This piece closes the back of a mobile robot's steel frame and carries what the rear needs: the plastic shell and the charging block. One per robot, 500 a year.

Heights are from the ground, widths from the centreline. The floor's top face is at 34.8. Two side ribs, 3 mm thick with inner faces at ±140, end against the piece and reach up to 106.

- Shell: four 7.5 mm pegs at ±45 and ±120, height 58, each with a 15 mm shoulder that bears on the piece's rear face; two M4 screws at ±85, height 40, through tabs 16 wide that lie on the same face down to 35.2. Two round switch cups, 56.4 mm across, at ±112 and height 160, reach forward past the piece.
- Charging block: 170 × 36, centred at height 112, M4 screws at ±74. Its 48 V terminals stick out forward, within ±56 and 6 above or below its middle, and must stay clear of metal.
- A 20 mm suspension pin, at height 80 on the centreline, goes in from behind, with a 44 × 20 keeper centred 16 above it.

If the robot pushes against its dock until the wheels slip, 1.1 kN arrives through the shell.

Everything here is a hole or an edge in one plane, so a flat laser-cut plate does it: 4.76 mm S235, welded to floor and ribs and painted with them. The shell's end is curved, so a flat dock bears on its middle and the inner two pegs take most of the 1.1 kN, some 550 N each. They push 23 mm above the floor weld; a strip of plate 45 mm wide then sees about 75 MPa, of the steel's 235.

The floor weld stops 12 mm short of each shell screw on either side, on both faces. The shell's tabs lie flat there from 0.4 mm above the floor, and the threads begin 3.2 mm above it.

The plate is 288 wide, enough to cover both rib ends. It rises to 110 at the sides and 134 in the middle, where the charging block needs backing. Its upper corners lie at ±92. At ±100 they would come within 0.4 mm of the shell's switch cups, less than the 0.5 mm that the pegs may shift in their holes; ±92 leaves 3.8 mm and still backs the whole block.

One T-shaped window serves two jobs. Its stem, 52 wide and starting at height 66, passes the pin with 4 mm below it and the keeper with 4 mm at each side. Its head, 126 wide from 96 to 124, keeps steel at least 6 mm from the live terminals.

Peg holes are 8.5 mm, 1 mm over the pegs, because a moulded shell varies across 240 mm. The four screw holes are tapped M4 in the plate, so nobody has to hold a nut inside the frame.

CAD program (CadQuery, mm):

```python
"""Rear wall. Carries the rear shell and the charging block; the suspension pin goes in through its window."""

import cadquery as cq

SILL_Z = 27
WALL = 3
SHELL_PEGS = (-120, -45, 45, 120)
PEG_D = 7.5
PEG_Z = 58
SHELL_TABS = (-85, 85)
REAR_SCREW_Z = 40  # the floor weld stops 12 short of these screws on either side, on both faces
DOCK_Z = 112
T48 = 4.76
FLOOR_Z = SILL_Z + WALL
FLOOR_TOP = FLOOR_Z + T48
RIB_X = 140
PIVOT_Z = 80
KEEPER_RISE = 16
CONTACT_X = 38
DOCK_SCREW_X = 74
SIDES = (1, -1)

LUG_REACH = KEEPER_RISE + 10
LUG_TOP = PIVOT_Z + LUG_REACH

half, top, wide = RIB_X + 4, DOCK_Z + 22, CONTACT_X + 25

# (x, z, corner radius) down one side of the window
window = [(26, 66, 5), (26, DOCK_Z - 16, 4), (wide, DOCK_Z - 16, 5), (wide, DOCK_Z + 12, 5)]
opening = (
    cq.Workplane("XZ")
    .polyline([(x, z) for x, z, r in window] + [(-x, z) for x, z, r in window[::-1]])
    .close()
    .extrude(-T48)
)
for x, z, r in window:
    for s in SIDES:
        opening = opening.edges(cq.selectors.NearestToPointSelector((s * x, T48 / 2, z))).fillet(r)

wall = (
    cq.Workplane("XZ")
    .polyline([(-half, FLOOR_TOP), (half, FLOOR_TOP), (half, LUG_TOP + 4), (92, top), (-92, top), (-half, LUG_TOP + 4)])  # clear of the shell's switch cups
    .close()
    .extrude(-T48)
    .cut(opening)
    .pushPoints([(x, PEG_Z) for x in SHELL_PEGS])
    .hole(PEG_D + 1)
    .pushPoints([(x, REAR_SCREW_Z) for x in SHELL_TABS] + [(s * DOCK_SCREW_X, DOCK_Z) for s in SIDES])
    .hole(4)
)

result = wall
```
